The owner of a water softener opens its brine injector now and then to rinse out grit, with bare wet hands. This part closes the injector's cup.

Depths are from the cup's mouth:
- Cup 37 mm outside, 29 mm bore. At the mouth is an O-ring seat of 32.8 mm bore, 3.7 deep, with a 28 × 2.65 ring, middle at 2.35.
- Two opposite lugs on the cup, 43 mm across and 26.4 mm wide, undersides at 11.5. Under each, a stop and a small pip leave 19.4 mm between them.
- A screen lies in the cup with its top at 11.5. It must be held down at its edge, 24 to 28.8 mm across.
- Pressure 8.6 bar on the O-ring's seat: 727 N. Water at 4 to 40 °C.
- Free radius round the axis: 30 mm.
- No unscrewing moulds are available.
- 60,000 a year.

The cup's lugs call for a quarter-turn bayonet, which also avoids a moulded thread. The material is PP with 30% glass, for the steady load.

Two inner lugs, 18.9 mm wide and 4.5 mm high, hook under the cup's. Each takes 364 N about 1.9 mm from its root, on the 13 mm of its width that is level: 6 × 364 × 1.9 / (13 × 4.5²) = 16 MPa. Their leading ends slope by 0.9 mm and draw the cap down as it turns. The width fits between stop and pip, so the cap clicks home.

A hollow spigot, 28.5 mm across, passes through the O-ring and squeezes it by about 20%. Its end narrows to 26.6 mm as a lead-in, and bears on the screen's edge.

The skirt is 50.4 mm across, and four ribs on top give wet fingers a grip. Windows over the two lugs let the mould's cavity reach in to form them, so no slide is needed.

Nothing vents the cup before the lugs let go: the spigot must then still rise about 6.5 mm before its full width leaves the O-ring. Turned under pressure, the cap can be thrown off and water sprayed at the owner. A vent past the O-ring would open too late: while the lugs still hold, the cap can rise by no more than 1.5 mm, 0.9 on the slope of its own lugs and 0.6 on the sloped ends of the cup's, and the ring's cord is 2.65 mm thick. So the softener is sold with a label beside the cup, and the same words in its manual: shut off the water and open a tap to release the pressure, then turn the cap. An owner who ignores them is still at risk.

CAD program (OpenSCAD, mm):

```openscad
/* Venturi cap. Turned by hand, by its ribs, once the water's pressure is
   released; its spigot passes through the O-ring and holds down the screen,
   and the nozzle disc that lies under it. z points up, out of the cup, whose
   mouth is at z = 28. */

$fn = 96;

DRAFT = 0.6;
FAR = 400;
CUP_D = 37;
CUP_FLOOR = 7.5;
CUP_TOP = 28;
CAP_Z = 12;
CAP_T = 4;
CAP_LUG_W = 19;
CUP_LUG_R = 21.5;
BAYONET_Z = 16.5;
GASKET_T = 2;

GASKET_SQUEEZE = 0.4;
DISC_T = 3.5;
SCREEN_T = 3;
RIDGE_H = 0.9;
DISC_Z = CUP_FLOOR + GASKET_T - GASKET_SQUEEZE + RIDGE_H;

foot = DISC_Z + DISC_T + SCREEN_T;
under = CUP_TOP + 0.5;
r = CUP_LUG_R + 0.5;
top = under + CAP_T;

// A solid of revolution about z, from [radius, height] points.
module turned(outline) {
    rotate_extrude() polygon(outline);
}

// A block on z = 0 whose four sides lean in by DRAFT.
module drafted(size, h) {
    inset = 2 * h * tan(DRAFT);
    linear_extrude(height = h, scale = [1 - inset / size[0], 1 - inset / size[1]])
        square(size, center = true);
}

// Window over a cap lug, whose leading end slopes to draw it down.
module cap_window() {
    end = CAP_LUG_W / 2;
    top = CUP_TOP + 2 * CAP_T;
    intersection() {
        rotate([90, 0, 90])
            linear_extrude(height = CUP_D)
                polygon([
                    [-end - 0.1, BAYONET_Z - 0.9],
                    [6 - end, BAYONET_Z],
                    [end + 0.1, BAYONET_Z],
                    [end + 0.4, top],
                    [-end - 0.4, top]
                ]);
        turned([
            [CUP_D / 2 - 0.1, CAP_Z],
            [CUP_LUG_R + 0.55, CAP_Z],
            [CUP_LUG_R + 0.8, top],
            [CUP_D / 2 - 0.35, top]
        ]);
    }
}

module body() {
    turned([
        [11.8, foot],
        [13.3, foot],
        [14.2, foot + 2.6],
        [14.3, under],
        [r - 0.15, under],
        [r, CAP_Z],
        [r + 3.2, CAP_Z],
        [r + 3, top],
        [15, top],
        [9, top + 8],
        [0, top + 8],
        [0, top + 5],
        [7.4, top + 5],
        [11.5, top - 1]
    ]);
}

module rib() {
    intersection() {
        rotate([90, 0, 0])
            linear_extrude(height = 4, center = true)
                polygon([
                    [8.5, top + 6],
                    [13, top - 1],
                    [r + 2.5, top - 1],
                    [r + 2.4, top + 3],
                    [12, top + 7.5],
                    [8.5, top + 7.5]
                ]);
        translate([CUP_D / 2, 0, top - 2])
            drafted([CUP_D, 2.8], 11);
    }
}

module lugs() {
    intersection() {
        turned([
            [CUP_D / 2 + 0.15, CAP_Z],
            [r + 1, CAP_Z],
            [r + 1, BAYONET_Z],
            [CUP_D / 2 + 0.1, BAYONET_Z]
        ]);
        translate([0, 0, BAYONET_Z])
            mirror([0, 0, 1])
                drafted([FAR, CAP_LUG_W - 0.1], BAYONET_Z - CAP_Z);
    }
}

difference() {
    union() {
        body();
        for (turn = [45, 135, 225, 315])
            rotate([0, 0, turn]) rib();
        lugs();
    }
    for (turn = [0, 180])
        rotate([0, 0, turn]) cap_window();
}
```
